- In a two-finger gripper this crank takes the servo's torque, moves one finger and drives the opposite crank.
- Datum: servo axis; x along the crank's arm.
- Servo horn: 20 mm disc with M3 threads at (±7, 0). Its central screw, head 5.5 mm, must be reachable with the crank in place.
- Finger: M3 pivot at (30, 0). The finger, 6 mm thick, hangs 0.1 mm off one side and pushes on the crank with up to 163 N, mostly back along the arm.
- Opposite crank: equal and opposite motion, axis 28.5 mm away. Seen from the arm, that axis moves from 90° to 152° during the stroke.
- Guide link in the same layer: its eye, 3.75 mm radius, comes as near as 9.25 mm to the arm's centreline, 19.7 mm out.
- Torque: 2.1 N m at stall; with work between the fingers, half goes on to the opposite crank.
- 1,000 a year, dry rooms.

Equal and opposite motion at 28.5 mm centres asks for two equal gears: module 1.5 with 19 teeth. Only seven teeth are cut. Their gaps run from 63° to 196°, more than one pitch beyond the stroke at each end.

At stall the teeth pass 1.05 / 0.01425 = 74 N. On a 3 mm face that is about 53 MPa at the root, so 3 mm 5052-H32 will do.

The arm tapers from 12 to 9.5 mm, which clears the guide link's eye by 0.3 mm at the closest. The one-sided finger also bends the arm sideways with 163 × 4.6 = 750 N mm, which stays under 90 MPa at the eye.

The blank is laser-cut and the teeth are milled. The pivot and both horn holes are reamed to 3.05 mm, so the two horn screws centre the gear. A 6.5 mm eye opens the way to the horn's screw.

The model, in OpenSCAD:

```openscad
// Drive crank.

$fn = 96;

M3_HOLE = 3.2;
M3_FIT = 3.05;
PATTERN_R = 7;
PATTERN = [[PATTERN_R, 0], [0, PATTERN_R], [-PATTERN_R, 0], [0, -PATTERN_R]];
JAW_T = 3;
MODULE = 1.5;
TEETH = 19;
CUT_TEETH = 7;
FIRST_TOOTH = 72.5;
BACKLASH = 0.2;
GEAR_X = MODULE * TEETH / 2;
HUB_R = 12.5;
CRANK_L = 30;
CRANK_ROOT = 6;
CRANK_END = 4.75;
CRANK_EYE = 6.5;

side = 1;

module eyes(spots, d) {
    for (p = spots) translate(p) circle(d = d);
}

function polar(r, angle) = r * [cos(angle), sin(angle)];

// Points of the arc from a through b to c, in n steps.
function arc(a, b, c, n = 16) =
    let (
        u = b - a,
        v = c - a,
        centre = a + [v.y * (u * u) - u.y * (v * v), u.x * (v * v) - v.x * (u * u)] / (2 * cross(u, v)),
        r = norm(a - centre),
        start = atan2(a.y - centre.y, a.x - centre.x),
        sweep = 2 * atan2(cross(u, c - b), u * (c - b))
    )
    [for (i = [0:n]) centre + polar(r, start + sweep * i / n)];

// Involute function, in degrees.
function involute(a) = tan(a) * 180 / PI - a;

// The room between two involute teeth of 20 degrees, about +x, with a fully round root.
module tooth_gap() {
    pressure = 20;
    base = GEAR_X * cos(pressure);
    function half(r) = 90 / TEETH + BACKLASH / (4 * GEAR_X) * 180 / PI
        - involute(pressure) + involute(acos(base / r));
    function flank(s) = [for (r = [base, GEAR_X, GEAR_X + 1.2 * MODULE]) polar(r, s * half(r))];

    upper = flank(1);
    lower = flank(-1);
    root = arc(lower[0], [GEAR_X - 1.25 * MODULE, 0], upper[0], 32);
    polygon(concat(
        arc(upper[0], upper[1], upper[2]),
        arc(lower[2], lower[1], lower[0]),
        [for (i = [1:len(root) - 2]) root[i]]
    ));
}

// Where the gaps lie, from the crank's arm: side 1 is the driven crank, and the idler's are half a pitch further.
function gap_angles(side) =
    [for (k = [0:CUT_TEETH]) side * (FIRST_TOOTH + (k - (side > 0 ? 0.5 : 0)) * 360 / TEETH)];

// Hub, arm and the sector that takes the teeth.
module crank_blank(side) {
    angles = gap_angles(side);
    tip = GEAR_X + MODULE;
    first = angles[0];
    last = angles[CUT_TEETH];

    difference() {
        union() {
            polygon(concat([[0, 0]],
                arc(polar(tip, first), polar(tip, (first + last) / 2), polar(tip, last), 64)));
            circle(HUB_R);
            polygon([[0, -CRANK_ROOT], [CRANK_L, -CRANK_END], [CRANK_L, CRANK_END], [0, CRANK_ROOT]]);
            translate([CRANK_L, 0]) circle(CRANK_END);
        }
        eyes([[CRANK_L, 0]], M3_FIT);
        eyes([PATTERN[0], PATTERN[2]], side > 0 ? M3_FIT : M3_HOLE);
        eyes([[0, 0]], side > 0 ? CRANK_EYE : M3_FIT);
    }
}

linear_extrude(JAW_T)
    difference() {
        crank_blank(side);
        for (a = gap_angles(side)) rotate(a) tooth_gap();
    }
```
